Datum: the knuckle axis; angles from the straight finger, positive toward the back of the hand.

- Job: a fixed curved guide on which a prosthetic finger swings 85°, and which locks it every 7.5° from 0 to 75°.
- Finger: two inward rails, R13.1 to R14.55, inner faces 11.6 mm apart, with round ends centred at −27° and 25°. They stand on side walls 13.6 mm apart, inside a bearing face at R15.8. They must slide off for service.
- Pawl: two noses, 1.5 to 4.3 mm either side of the middle, with two teeth each. Push: 8.9 kN on 8.6 mm².
- Two release rockers, 3.2 to 5.6 mm either side of the middle, pass just outside R15.7. The finger is hollow to R16.8 there. They need a knock beyond 75° and another at 0°.
- Link: 2.66 mm thick, on a 2.52 mm pin at R11.6, 17°. Pull: 5.6 kN.
- Base: faces at R12.5, M2 threads at −97° and 41°, 2.4 mm either side of the middle, and shoulders near the link pin. Moment: 55 N m.
- Sweat, washing, 250,000 grips. 1,500 a year.

The pawl presses on the teeth with 8.9 kN / 8.6 mm² = 1,030 MPa. That calls for stainless 420 hardened to 50 HRC, which yields at about 1,350 MPa. The track is milled before hardening.

It is an arc from R12.5 to R15.7, 13.4 mm wide. A groove 1 mm deep in each side takes the rails. It is closed by a round end centred at 25°, where it stops the straight finger, and runs out at the palm end, where the finger slides off.

Twelve gaps per row give eleven positions, since each nose fills two. Each row is 4.3 mm wide for a 2.8 mm nose, so the nose keeps off the round that the cutter leaves. Stops 0.9 mm high knock the rockers.

An 8 mm wide lug holds the link's pin and bears on the base's shoulders: 55 N m / 11.6 mm is 4.7 kN, too much for M2 screws. A 2.9 mm slot lets the link swing.

The part in FreeCAD (millimetres):

```python
"""Knuckle track."""

import math
import FreeCAD as App
import Part
from FreeCAD import Vector

STEP, POSITIONS, FULL_FLEXION = 7.5, 11, 85  # the ratchet's pitch, its positions, and the knuckle's whole range
TRACK_IN, TRACK_OUT, TRACK_HALF = 12.5, 15.7, 6.7
TRACK_ENDS, TRACK_CORNER = (-113, 50), 2
GROOVE_IN, GROOVE_OUT, GROOVE_FLOOR = 13, 14.65, 5.7
RAIL_ENDS = (-27, 25)  # the grooves stop the straight finger, and run out at the palm end, where the phalanx slides on
SCREW_ANGLES, SCREW_SPREAD = (-97, 41), 2.4  # four M2 x 5 screws
SCREW_HOLE = 2.2
SCREW_SINK = 4.6
TOOTH_ROW = (0.6, 4.9)  # each row of teeth, from the middle
SLOT_ENDS, SLOT_WAYS = (-85, 22.5), (-78, -5)  # the knuckle link's slot
STOP_ROW, STOP_TOP, STOP_CREST, STOP_RAMP = (TOOTH_ROW[1], 5.5), 16.6, 2, 10  # the low ramps whose faces throw and reset the props, which are the release rockers
LUG_R = 2.6
LUG_HALF = 4
LUG_ROOT = 1.2
LINK_GAP = 1.45
KNUCKLE_PIN = 2.5
PIN_TIGHT = 0.02
PIN_PLAY = 0.1
KNUCKLE_BORE = KNUCKLE_PIN + PIN_TIGHT + PIN_PLAY  # the pin is tight in its link and turns in the track
ANCHOR_R, ANCHOR_ANGLE = 11.6, 17  # knuckle link in the lug
LEVER_PIVOT = (24.5, 3.8)
NOSE_R = 15.8
NOSE_ANGLE = 28.5
NOSE_TIP = 0.8
DRAW_IN = 7
PROP_PIVOT = (21, -4.8)
PROP_TIP = 0.6
PROP_SWING = 27
PROP_TAIL = 5
PROP_RESET, PROP_THROWN = 6, 22.5  # where the track leaves the props, short of both ends of their swing, so that they never stop the finger; the pawl's lever pushes them home


def polar(r, angle, about=(0, 0)):
    return about[0] + r * math.cos(math.radians(angle)), about[1] + r * math.sin(math.radians(angle))


def heading(a, b):
    return math.degrees(math.atan2(b[1] - a[1], b[0] - a[0]))


def turned(point, angle, about=(0, 0)):
    return polar(math.dist(about, point), heading(about, point) + angle, about)


def corner(a, b, side_a, side_b):
    """The angle at a in a triangle on a and b with those two other sides."""
    base = math.dist(a, b)
    return math.degrees(math.acos((base ** 2 + side_a ** 2 - side_b ** 2) / (2 * base * side_a)))


ANCHOR = polar(ANCHOR_R, ANCHOR_ANGLE)
NOSE = polar(NOSE_R, NOSE_ANGLE)
STRUT = heading(turned(NOSE, -STEP), LEVER_PIVOT) - DRAW_IN + STEP  # the teeth's faces stand square to this line; each nose's lower tooth is hooked, so that load can't lift the lever
TAIL_IDLE = heading(PROP_PIVOT, (0, 0)) + PROP_SWING / 2


def tail_edge(swing, side):
    """The track angle at which a stop's corner meets one side of a prop's tail, in the straight finger."""
    tip = polar(PROP_TAIL, TAIL_IDLE - swing, PROP_PIVOT)
    return heading((0, 0), tip) + side * corner((0, 0), tip, STOP_TOP, PROP_TIP)


RESET_STOP, THROW_STOP = tail_edge(PROP_RESET, 1), tail_edge(PROP_THROWN, -1) - FULL_FLEXION


def arc(r, start, end, about=(0, 0)):
    return Part.Arc(*(Vector(*polar(r, a, about)) for a in (start, (start + end) / 2, end))).toShape()


def polygon(points):
    return Part.Face(Part.makePolygon([Vector(*p) for p in [*points, points[0]]]))


def prism(face, bottom, top):
    return face.translated(Vector(0, 0, bottom)).extrude(Vector(0, 0, top - bottom))


def sector(inner, outer, start, end):
    sides = [Part.makeLine(Vector(*polar(inner, a)), Vector(*polar(outer, a))) for a in (start, end)]
    return Part.Face(Part.Wire([arc(inner, start, end), sides[1], arc(outer, start, end), sides[0]]))


def rail(start, end):
    """A groove of the track, with round ends."""
    middle, half = (GROOVE_IN + GROOVE_OUT) / 2, (GROOVE_OUT - GROOVE_IN) / 2
    return Part.Face(Part.Wire([
        arc(GROOVE_IN, start, end),
        arc(half, end + 180, end, polar(middle, end)),
        arc(GROOVE_OUT, start, end),
        arc(half, start - 180, start, polar(middle, start)),
    ]))


def lanes(faces, row):
    """The outlines as solids in two bands, one on each side of the middle."""
    return [prism(face, *band) for band in (row, (-row[1], -row[0])) for face in faces]


def tooth_gap():
    """The room that the lever's nose takes: a face square to the strut, a round root and a ramp."""
    far = 4 - NOSE_TIP
    points = [(0, -NOSE_TIP), (far, -NOSE_TIP), (far, far), (-NOSE_TIP, far), (-NOSE_TIP, 0)]
    sides = Part.makePolygon([Vector(*p) for p in points]).Edges
    gap = Part.Face(Part.Wire([*sides, arc(NOSE_TIP, 180, 270)]))
    gap.Placement = App.Placement(Vector(*NOSE), App.Rotation(Vector(0, 0, 1), STRUT))
    return gap


def lug_outline():
    """The track's lug with its round roots, from the side."""
    spread = corner((0, 0), ANCHOR, TRACK_IN - LUG_ROOT, LUG_R + LUG_ROOT)
    low, high = ANCHOR_ANGLE - spread, ANCHOR_ANGLE + spread
    low_root, high_root = (polar(TRACK_IN - LUG_ROOT, a) for a in (low, high))
    low_way, high_way = (heading(root, ANCHOR) for root in (low_root, high_root))
    return Part.Face(Part.Wire([
        arc(TRACK_IN, low, high),
        arc(LUG_ROOT, high, high_way, high_root),
        arc(LUG_R, high_way + 180, low_way + 180, ANCHOR),
        arc(LUG_ROOT, low_way, low, low_root),
    ]))


def stop_outlines():
    """The reset stop and the throw stop: each has a face toward the props and a ramp behind, on which nothing catches."""
    return [
        polygon([polar(TRACK_OUT - 0.5, face), polar(STOP_TOP, face), polar(STOP_TOP, face + back * STOP_CREST), polar(TRACK_OUT - 0.1, face + back * STOP_RAMP)])
        for face, back in ((RESET_STOP, 1), (THROW_STOP, -1))
    ]


track = prism(sector(TRACK_IN, TRACK_OUT, *TRACK_ENDS), -TRACK_HALF, TRACK_HALF)
track = track.makeFillet(TRACK_CORNER, [e for e in track.Edges if isinstance(e.Curve, Part.Line) and abs(e.CenterOfMass.z) > 1])
track = track.fuse(prism(lug_outline(), -LUG_HALF, LUG_HALF)).removeSplitter()

# the inner lip is opened where the anchor pin goes in
opening = Part.makePlane(2, KNUCKLE_BORE, Vector(TRACK_IN - 1, -KNUCKLE_BORE / 2, 0)).rotated(Vector(0, 0, 0), Vector(0, 0, 1), ANCHOR_ANGLE)
track = track.cut(lanes([rail(TRACK_ENDS[0] - STEP, RAIL_ENDS[1]), opening], (GROOVE_FLOOR, TRACK_HALF + 1)))

# the noses stand in two gaps at once
gaps = [tooth_gap().rotated(Vector(0, 0, 0), Vector(0, 0, 1), -k * STEP) for k in range(POSITIONS + 1)]
track = track.cut(lanes(gaps, TOOTH_ROW))
track = track.fuse(lanes(stop_outlines(), STOP_ROW)).removeSplitter()

ends, through = [(polar(TRACK_OUT, end), way) for end, way in zip(SLOT_ENDS, SLOT_WAYS)], 9
for mouth, way in ends:  # each end of the slot is round, as the cutter leaves it
    track = track.cut(Part.makeCylinder(LINK_GAP, 2 * through, Vector(*polar(through, way, mouth)), Vector(*polar(-1, way))))
slot = polygon([polar(reach * side, way, mouth) for (mouth, way), side in zip(ends, (1, -1)) for reach in (-through, through)])
track = track.cut(prism(slot, -LINK_GAP, LINK_GAP))

track = track.cut(Part.makeCylinder(KNUCKLE_BORE / 2, 20, Vector(*ANCHOR, -10)))

proud = 0.05  # the screw holes start just outside the track
for a in SCREW_ANGLES:
    for z in (-SCREW_SPREAD, SCREW_SPREAD):
        top, inward = Vector(*polar(TRACK_OUT + proud, a), z), Vector(*polar(-1, a))
        sink = SCREW_SINK / 2 + proud
        track = track.cut([
            Part.makeCylinder(SCREW_HOLE / 2, 4 + proud, top, inward),
            Part.makeCone(sink, 0, sink, top, inward),
        ])

result = track.removeSplitter()
Part.show(result)
```
